- Carries a robot's nodding head on top of its neck. 2,000 a year.
- Datum: middle of the tilt axis, which runs left to right.
- Neck: flat top 38 across, 121 below the axis, with three M4 threads evenly spaced on radius 13, one of them straight behind. Cables come up through a 16 mm bore.
- Left: a worm gearmotor bolts to the inside at 95 from the middle, with four M4 screws 14 in front of and behind the axis, 13 above and 27 below it. Its motor hangs 102 below the axis.
- Right: a flanged ball bearing, 21 mm outside, with its flange seat at 98.
- A home switch needs an M3 screw hole near the right bearing, 9 in front of the axis and 24 above it, so that it faces the magnet on the head's arm.
- The head's arms swing outside, 216 apart. Lugs on them stop the tilt against this part's front and rear edges, which must lie 23 from the axis.
- Loads: 3 N m of tilt torque, and 20 N sideways at the axis.
- Both supports must be in line.

A U of bent plate reaches both supports from one foot. I make it from 3 mm steel, 46 mm wide, with its legs' outer faces at ±98. That leaves 10 mm to the swinging arms.

Stiffness sets the thickness. If one leg took the whole 20 N at 120 mm, leg and foot together would give about 1.6 mm at the axis; in 2 mm plate it would be over 5. The stress is only 20 x 120/69 = 35 MPa, and the tilt torque acts across the leg's full width, where it hardly counts. It also twists the foot between leg and neck, by about 0.4 degrees and with 22 MPa of shear. Together that makes about 52 MPa, still far below mild steel's 235.

The legs stay parallel only as well as the brake bends them, so the bearing seats are reamed in line after bending and plating; zinc laid on later would tighten the bearing's fit. Both legs have the same holes, which keeps the blank symmetrical: the left seat simply clears the motor's shaft and hub.

Reaming alone doesn't bring the gearmotor into line. It has no pilot, its screws have 0.25 mm of play all round, and its shaft leans with its leg: half a degree, about what a brake leaves, puts it 1.7 mm off at the far bearing. The head pulls that straight, since the plate is soft this way: over leg and foot, 197 mm in all, half a degree takes 0.0087 x 210,000 x 103.5/197 = 960 N mm. That is 5 N at the far bearing and 14 MPa more in the plate, which makes about 62 with the loads. The screws' play is taken out by a sleeve, 8 mm inside and 20.95 outside, which centres the shaft in the left seat while the four screws are tightened.

With the foot 121 mm down, the hanging motor clears it by 16. A 16 mm hole continues the neck's bore. The piece is zinc-plated.

The model, in FreeCAD:

```python
"""Yoke. About the tilt axis. Both legs have the same holes; the worm motor is on the left one, the bearing and the home sensor on the right."""

import math
import FreeCAD as App
import Part
from FreeCAD import Vector

TILT_Z = 730
CLEAR = {2: 2.4, 2.2: 2.6, 2.9: 3.3, 3: 3.4, 3.5: 4.0, 4: 4.5, 6: 6.4}  # clearance holes
PLATE = 3
PRESS_FIT = 0.01
HOME_SCREW = 9
SPINDLE_BORE = 16
YOKE_Z, YOKE_X, YOKE_W, YOKE_SCREW_R, TILT_SEAT = 609, 98, 46, 13, 21
WORM_SCREWS = [Vector(0, y, z) for y in (-14, 14) for z in (13, -27)]  # 40 x 58 gearbox face
TILT_HOME_Z = 24
THIRDS = (90, 210, 330)


def polar(r, degrees):
    return Vector(r * math.cos(math.radians(degrees)), r * math.sin(math.radians(degrees)), 0)


def edges_at(shape, z, length):
    """The edges of one length that are centred at a height."""
    return [e for e in shape.Edges if abs(e.CenterOfMass.z - z) < 0.01 and abs(e.Length - length) < 0.01]


def drilled(axis, holes, depth=500):
    """Round holes (diameter, places) right through, along an axis."""
    return [Part.makeCylinder(d / 2, 2 * depth, p - axis * depth, axis) for d, places in holes for p in places]


YOKE_SCREWS = [polar(YOKE_SCREW_R, a) for a in THIRDS]

low, top = YOKE_Z - TILT_Z, TILT_HOME_Z + 7
yoke = Part.makeBox(2 * YOKE_X, YOKE_W, top - low, Vector(-YOKE_X, -YOKE_W / 2, low))
inside = Part.makeBox(2 * (YOKE_X - PLATE), YOKE_W + 2, top - low, Vector(PLATE - YOKE_X, -YOKE_W / 2 - 1, low + PLATE))
yoke = yoke.cut(inside)

# bends, outside and inside
yoke = yoke.makeFillet(2 * PLATE, edges_at(yoke, low, YOKE_W))
yoke = yoke.makeFillet(PLATE, edges_at(yoke, low + PLATE, YOKE_W))

# top corners of the legs
yoke = yoke.makeFillet(8, edges_at(yoke, top, PLATE))

yoke = yoke.cut(drilled(Vector(1, 0, 0), [(TILT_SEAT - PRESS_FIT, [Vector(0, 0, 0)]), (CLEAR[4], WORM_SCREWS), (CLEAR[3], [Vector(0, -HOME_SCREW, TILT_HOME_Z)])]))
yoke = yoke.cut(drilled(Vector(0, 0, 1), [(SPINDLE_BORE, [Vector(0, 0, 0)]), (CLEAR[4], YOKE_SCREWS)]))

result = yoke
Part.show(result)
```
